- Position: round the mouth of a model crane's outer boom, where it holds the first telescope cylinder.
- Datum: centre of the boom's section; flats at the top corners; left and right as seen from in front of the mouth.
- Boom: 16 mm wide, 22 mm high outside, with both top corners cut by 5 mm at 45°; all six corners that result are rounded to 1.2 mm.
- Cylinder held: axis 4.8 mm to the left and 17.5 mm below the centre, with an M5 x 0.5 threaded nose. It pushes and pulls along the boom with up to 68 N, and its port must be turned to a set direction.
- Cylinders sliding past: 9 mm diameter, axes 4.8 right and 17.5 below, and 0 and 25.8 below.
- Next collar: its rear face lies 4 mm ahead of this one's, and a 0.6 mm clip must fit between them.
- Permanent on the boom, painted.
- 100 a year.

One flat plate can do everything: surround the boom, reach down and hold the thread. It is laser-cut from brass, so it solders to the boom.

Thickness is a balance. At 2.5 mm the M5 x 0.5 hole has five threads, and 1.5 mm remains to the next collar for the clip.

The leg hangs 6.5 mm from the boom's underside to the cylinder's axis. At 68 N that is 440 N mm; on a leg 8 mm wide it gives about 53 MPa. The lobe round the thread has a 4 mm radius, so 1.5 mm of metal surrounds the hole. It can't grow much, as the neighbouring cylinders are only 9.6 mm away between axes.

A rim of 2 mm surrounds the boom, with a 0.05 mm solder gap. Where the right-hand cylinder slides past, a 5 mm radius cuts 0.5 mm from the rim to keep 0.5 mm clear. The cylinder is threaded in until its port points correctly, then locked with a nut.

The part in CadQuery (millimetres):

```python
"""Boom collar. Soldered on the outer boom's mouth: it takes the threaded nose of the first telescope cylinder.

The origin lies 3 mm above the centre of the boom's section, on the collar's rear face; +z points forward along the boom.
"""

import math
import cadquery as cq

SEAM = 0.1
TUBE_W, TUBE_H, TUBE_KEEL, TUBE_MID = 16, 22, 5, -3
TUBE_WALL = 0.6  # the outer boom is folded
COLLAR_T = 2.5
COLLAR_RIM = 2
LOBE_R = 4
RAM_TOP, RAM_PITCH = -20.5, 9.6
RAM_GLAND, RAM_NOSE = 9, 5


def hexagon_points(inset):
    """The boom section, so far inside the outer boom's skin."""
    v, w, keel = TUBE_W / 2 - inset, TUBE_H / 2 - inset, TUBE_KEEL - inset * (2 - math.sqrt(2))
    return [(-v, -w), (v, -w), (v, w - keel), (v - keel, w), (keel - v, w), (-v, w - keel)]


def boom_section(inside):
    """A block as thick as the collar, so far inside the boom's skin, with an inside radius of one wall."""
    return (
        cq.Workplane("XY", origin=(0, TUBE_MID, 0))
        .polyline(hexagon_points(inside))
        .close()
        .extrude(COLLAR_T)
        .edges("|Z")
        .fillet(2 * TUBE_WALL - inside)
    )


side, bottom = TUBE_W / 2, TUBE_MID - TUBE_H / 2
seat = (-RAM_PITCH / 2, RAM_TOP)
root = (-(side + COLLAR_RIM - LOBE_R - 0.5), bottom + COLLAR_RIM)

leg = (
    cq.Workplane("XY")
    .center((root[0] + seat[0]) / 2, (root[1] + seat[1]) / 2)
    .slot2D(
        math.dist(root, seat) + 2 * LOBE_R,
        2 * LOBE_R,
        math.degrees(math.atan2(seat[1] - root[1], seat[0] - root[0])),
    )
    .extrude(COLLAR_T)
)

# the later cylinders slide past
passage = cq.Workplane("XY").center(RAM_PITCH / 2, RAM_TOP).circle(RAM_GLAND / 2 + 0.5).extrude(COLLAR_T)
nose = cq.Workplane("XY").center(*seat).circle(RAM_NOSE / 2).extrude(COLLAR_T)

result = (
    boom_section(-COLLAR_RIM)
    .union(leg)
    .cut(boom_section(-SEAM / 2))
    .cut(passage)
    .cut(nose)
)
```
